Five times a year we need a lid that closes a robot arm's base and also bears its turntable. The base has a D-shaped opening, 45.2 mm in radius about the waist axis and 73.2 mm to the rear, where its two corners are rounded to 3.2 mm, with a ledge 3 mm below its rim. Six posts take 3 mm countersunk screws, at (±30.3, ±25.4) and (67.5, ±39.5) from the axis, rear positive. The turntable, 88 mm across, turns above. A keeper ring fixed to it passes down through the lid at 52 mm diameter; its 67 mm flange runs beneath, 4.0 mm under the turntable's face, and should have 0.2 mm of float. The arm weighs 4.4 N and tilts with 0.6 N·m. A servo warms the space below.

The lid is the thrust bearing, so its thickness matters most. Between turntable and flange there are 4.0 mm; less the float, 3.8 mm remain. The plate takes 3 mm, flush with the rim, and a raised track the other 0.8 mm. Printed in PLA in 0.2 mm layers, both are whole numbers of layers.

- **Track:** 64 to 72 mm in diameter. It ends 0.5 mm inside the nearest screws' heads, and keeps the turntable off the rest of the lid. It is rubbed smooth and greased.
- **Underside:** printed on the bed, which gives the keeper's flange a flat face.
- **Bore:** 54 mm, 1 mm clear of the ring all round, with its lower edge chamfered.
- **Load:** from the track's edge to the flange's far edge is 69.5 mm, so 0.6 N·m alone gives less than 9 N; with the arm's weight the track bears about 11 N.

The outline has 0.25 mm of play. Six slots at the rear let warm air out.

The part in FreeCAD (millimetres):

```python
"""Base lid."""

import math
import FreeCAD as App
import Part
from FreeCAD import Vector

SLIP = 0.25  # a side, round the lid in the base's opening
WALL = 1.8  # printed shells and covers
EDGE = 0.6  # chamfer on outer edges and lead-ins
LID_SCREW = (3, 12)
BASE_R = 47
BASE_BACK = 75
BASE_CORNER = 5
LID_T = 3
LID_HOLE = 54
TRACK_R, TRACK_W, TRACK_H = 36, 4, 0.8  # the turntable lies on this ring, rubbed smooth and greased; it alone sets the turntable's height
POST_R = 39.5
POST_ANGLE = 40
POST_X, POST_Y = POST_R * math.cos(math.radians(POST_ANGLE)), POST_R * math.sin(math.radians(POST_ANGLE))
BASE_POSTS = [(x, s * y) for s in (-1, 1) for x, y in ((-POST_X, POST_Y), (BASE_BACK - BASE_R + POST_R, POST_R))]
LID_POSTS = [*BASE_POSTS, (POST_X, -POST_Y), (POST_X, POST_Y)]  # four of them hold the lid down round the track
VENT_AT, VENT, VENT_PITCH, VENTS = (63, 29.5), (8, 2), 4.5, 3


def base_outline(inset=0):
    r, back = BASE_R - inset, BASE_BACK - inset
    corner = BASE_CORNER - inset
    x, y = back - corner, r - corner
    d = corner * math.sqrt(0.5)
    return Part.Face(Part.Wire([
        Part.Arc(Vector(0, r, 0), Vector(-r, 0, 0), Vector(0, -r, 0)).toShape(),
        Part.LineSegment(Vector(0, -r, 0), Vector(x, -r, 0)).toShape(),
        Part.Arc(Vector(x, -r, 0), Vector(x + d, -y - d, 0), Vector(back, -y, 0)).toShape(),
        Part.LineSegment(Vector(back, -y, 0), Vector(back, y, 0)).toShape(),
        Part.Arc(Vector(back, y, 0), Vector(x + d, y + d, 0), Vector(x, r, 0)).toShape(),
        Part.LineSegment(Vector(x, r, 0), Vector(0, r, 0)).toShape(),
    ]))


def vent_slot(x, y):
    r = VENT[1] / 2
    h = VENT[0] / 2 - r
    slot = Part.Face(Part.Wire([
        Part.LineSegment(Vector(x + r, y - h, 0), Vector(x + r, y + h, 0)).toShape(),
        Part.Arc(Vector(x + r, y + h, 0), Vector(x, y + h + r, 0), Vector(x - r, y + h, 0)).toShape(),
        Part.LineSegment(Vector(x - r, y + h, 0), Vector(x - r, y - h, 0)).toShape(),
        Part.Arc(Vector(x - r, y - h, 0), Vector(x, y - h - r, 0), Vector(x + r, y - h, 0)).toShape(),
    ]))
    return slot.extrude(Vector(0, 0, LID_T))


lid = base_outline(WALL + SLIP).extrude(Vector(0, 0, LID_T))

track = Part.makeCylinder(TRACK_R, TRACK_H, Vector(0, 0, LID_T))
track = track.cut(Part.makeCylinder(TRACK_R - TRACK_W, TRACK_H, Vector(0, 0, LID_T)))
lid = lid.fuse(track).removeSplitter()

lid = lid.cut(Part.makeCylinder(LID_HOLE / 2, LID_T))
lid = lid.cut(Part.makeCone(LID_HOLE / 2 + EDGE, LID_HOLE / 2, EDGE))

for s in (-1, 1):
    for i in range(VENTS):
        lid = lid.cut(vent_slot(VENT_AT[0] + (i - (VENTS - 1) / 2) * VENT_PITCH, s * VENT_AT[1]))

hole_r, head_r = LID_SCREW[0] / 2 + 0.2, LID_SCREW[0]
sink = head_r - hole_r  # 90 degree countersink
for x, y in LID_POSTS:
    lid = lid.cut(Part.makeCylinder(hole_r, LID_T, Vector(x, y, 0)))
    lid = lid.cut(Part.makeCone(hole_r, head_r, sink, Vector(x, y, LID_T - sink)))

result = lid
Part.show(result)
```
